- Top plate of a welded aluminium frame in a reception robot; it carries the turning neck. One per robot, 50 a year.
- Datum: neck axis; x forward, y left, in mm.
- Welded from below: 25 mm square tubes, upright at (-88,±40), leaning back 17.5° at (8.5,±45).
- Bearing housing on top: 54 spigot, three M4 on a 76 circle, first one ahead.
- Screen bracket: M5 at (60,±25).
- Servo bracket: M4 at (43,-70.4) and (-62,-70.4).
- Neck cover posts: M4 at radius 75, at 80°, 200° and 320°.
- Switch mount: M4 at (-93,±13).
- USB coupler below: M3 at (-58,8) and (-58,36).
- Cables: a 20 passage at (-52,-26), and a 10 grommet hole at (-75,-5).
- Load: 60 N pushed on the head, 324 above the plate.

The plate is welded to aluminium tubes, so it is 6061 as well, laser cut from 6 mm. The push makes 60 x 0.324 = 19 N m. Across the bearing hole 118 mm of width remain, or 708 mm³, so the stress is about 27 MPa. That is modest even for metal softened by welding.

Six millimetres also gives the M4 screws one and a half diameters of thread, so no nuts are needed inside the torso.

Welding pulls the frame about. The threads that place the neck, screen and servo are therefore drilled and tapped after it.

The 54.2 mm hole centres the housing's spigot. The outline stands 4 mm behind the rear tubes and further out beside them, which leaves a ledge for the weld. It reaches 86 mm to each side for the servo and the cover posts, and narrows in front.

The part in build123d (millimetres):

```python
"""Neck plate."""

from functools import cache
from math import cos, radians, sin
from build123d import *

PLATE_T = 6
TUBE = 25
REAR_POST = (-88, 40)
TAB_SCREWS = (60, 25)
NECK_WAY, KEY_WAY, COUPLER_AT = (-52, -26), (-75, -5), (-58, 22)
STOP_FEET = (-93, 13)
HOUSING_PCD = 76
BELT_CENTRES = 64.4
SERVO_FEET = (43, -62)
NECK_POST_R = 75
NECK_POST_ANGLE = 80
CUT = Mode.SUBTRACT


def both(points):
    """Points and their mirror images across the robot's middle."""
    return [(p[0], side * p[1], *p[2:]) for p in points for side in (1, -1)]


def ring(diameter, count, start=0):
    return [(diameter / 2 * cos(radians(start + 360 * k / count)), diameter / 2 * sin(radians(start + 360 * k / count))) for k in range(count)]


def rounded(points, radii):
    """A polygon with a radius at each corner; 0 leaves it sharp."""
    with BuildSketch() as shape:
        Polygon(*points, align=None)
        for point, radius in zip(points, radii if isinstance(radii, (list, tuple)) else [radii] * len(points)):
            if radius > 0:
                fillet(vertices().sort_by_distance(point)[0], radius)
    return shape.sketch


def outline(half, radius):
    """A rounded polygon through half an outline and its mirror image."""
    return rounded(list(half) + [(x, -y) for x, y in half[::-1]], radius)


def pierce(diameter, points):
    """Round holes in the sketch at hand."""
    with Locations(*points):
        Circle(diameter / 2, mode=CUT)


NECK_POSTS = ring(2 * NECK_POST_R, 3, NECK_POST_ANGLE)
SERVO_AT = (0, -BELT_CENTRES)
SERVO_SCREWS = [(x, SERVO_AT[1] - 6) for x in SERVO_FEET]
COUPLER_SCREWS = [(COUPLER_AT[0], COUPLER_AT[1] + side * 14) for side in (1, -1)]


@cache
def make_neck_plate():
    with BuildPart() as part:
        with BuildSketch():
            add(outline([(72, 66), (34, 86), (-74, 86), (REAR_POST[0] - TUBE / 2 - 4, 57)], 6))
            pierce(54.2, [(0, 0)])
            pierce(5, both([TAB_SCREWS]))
            pierce(4, ring(HOUSING_PCD, 3) + NECK_POSTS + SERVO_SCREWS + both([STOP_FEET]))
            pierce(3, COUPLER_SCREWS)
            pierce(20, [NECK_WAY])
            pierce(10, [KEY_WAY])
        extrude(amount=PLATE_T)
    return part.part


result = make_neck_plate()
```
